- Carries torque out of a pool robot's dry box to a pinion in the water. 60,000 a year.
- Datum: its dry end; distances along the axis (mm).
- 0 to 4.2: a coupling disc with a slot 4.15 wide drives it.
- 4.5 to 9.5 and 16.5 to 21.5: two ball bearings, 10 x 19 x 5. Both are pressed on before the shaft goes into its housing.
- 21.8 to 31.8: two lip seals for an 8 mm shaft.
- 33.1 to 42: the pinion's seat, 8.1 bore with flats 6.06 apart, and a 3.4 hole through its end for a screw.
- Load at stall: 1.2 N m, and 100 N across the shaft at 42.
- 54 rpm; chlorinated, sandy water outside the seals.

The wet end and the seals' track call for 316, passivated. The shape is round and slender, so it is turned from bar, milled for tang and flats, and ground where bearings and seals run.

Lip seals in dirty water want 55 HRC, about 600 HV, and soft 316 has about 200: sand under the lips would groove it and let water into the dry box. So the shaft is carburised at low temperature after grinding, to at least 700 HV at the surface and 0.02 mm deep, which keeps 316's resistance to corrosion. Grinding would take so thin a layer off again, so seats and track are ground to size before it; passivating comes last.

A collar, 12.4 mm across, fills the 7 mm between the bearings and gives each a shoulder. The outer bearing has to pass the seals' track on its way in. At 8 mm that is 1 mm smaller all round than the bearing's seat, so it isn't scratched.

The 100 N act 20.5 mm beyond the outer bearing. There the 8 mm section sees 2,050/50 = 41 MPa in bending. The tang, 4 mm thick, sees about 33 MPa in shear at stall. Under its hard skin the shaft stays soft 316, which yields near 205 MPa, so both hold.

Two flats, 6 mm apart, drive the pinion, and an M3 thread, 8 mm deep, takes its screw. The shaft ends at 42 mm.

CAD program (CadQuery, mm):

```python
"""Output shaft. Carries the pinion on two flats, and its tooth load on two bearings; the coupling drives its tang."""

import cadquery as cq

SIDES = (-1, 1)
SHAFT_D = 8  # the seals' track; carburised at low temperature after grinding, at least 700 HV and 0.02 deep
BEARING_X = (112, 124)
BEARING_BORE = 10
BEARING_W = 5
TANG_W = 4
SHAFT_X, SHAFT_END, SHAFT_COLLAR, SHAFT_FLATS, SHAFT_FLAT_X, SHAFT_TAP_L = 107.5, 149.5, 12.4, 6, 140.3, 8


def beside(width, z0, z1):
    """The stock to remove on both sides of two flats, width apart, from z0 to z1."""
    return (
        cq.Workplane("XY", origin=(0, 0, z0))
        .pushPoints([(s * (width / 2 + 4.5), 0) for s in SIDES])
        .rect(9, 18)
        .extrude(z1 - z0)
    )


def output_profile():
    """Half section (r, z) of the output shaft, from its tang: a bearing seat on each side of the collar, then the thinner track of the seals."""
    seat, collar, track = BEARING_BORE / 2, SHAFT_COLLAR / 2, SHAFT_D / 2
    first, second, end = BEARING_X[0] + BEARING_W - SHAFT_X, BEARING_X[1] - SHAFT_X, SHAFT_END - SHAFT_X
    step = second + BEARING_W
    return [(seat - 0.5, 0), (seat, 0.5), (seat, first), (collar, first), (collar, second), (seat, second), (seat, step - 0.5), (seat - 0.5, step), (track, step), (track, end - 1.9), (track - 0.7, end)]


end = SHAFT_END - SHAFT_X
shaft = (
    cq.Workplane("XZ")
    .polyline([(0, 0), *output_profile(), (1.5, end), (1.5, end - SHAFT_TAP_L), (1.25, end - SHAFT_TAP_L), (1.25, end - SHAFT_TAP_L - 2), (0, end - SHAFT_TAP_L - 2.45)])
    .close()
    .revolve(360, (0, 0), (0, 1))
    .cut(beside(TANG_W, 0, BEARING_X[0] - SHAFT_X))
    .cut(beside(SHAFT_FLATS, SHAFT_FLAT_X - SHAFT_X, end))
)

result = shaft
```
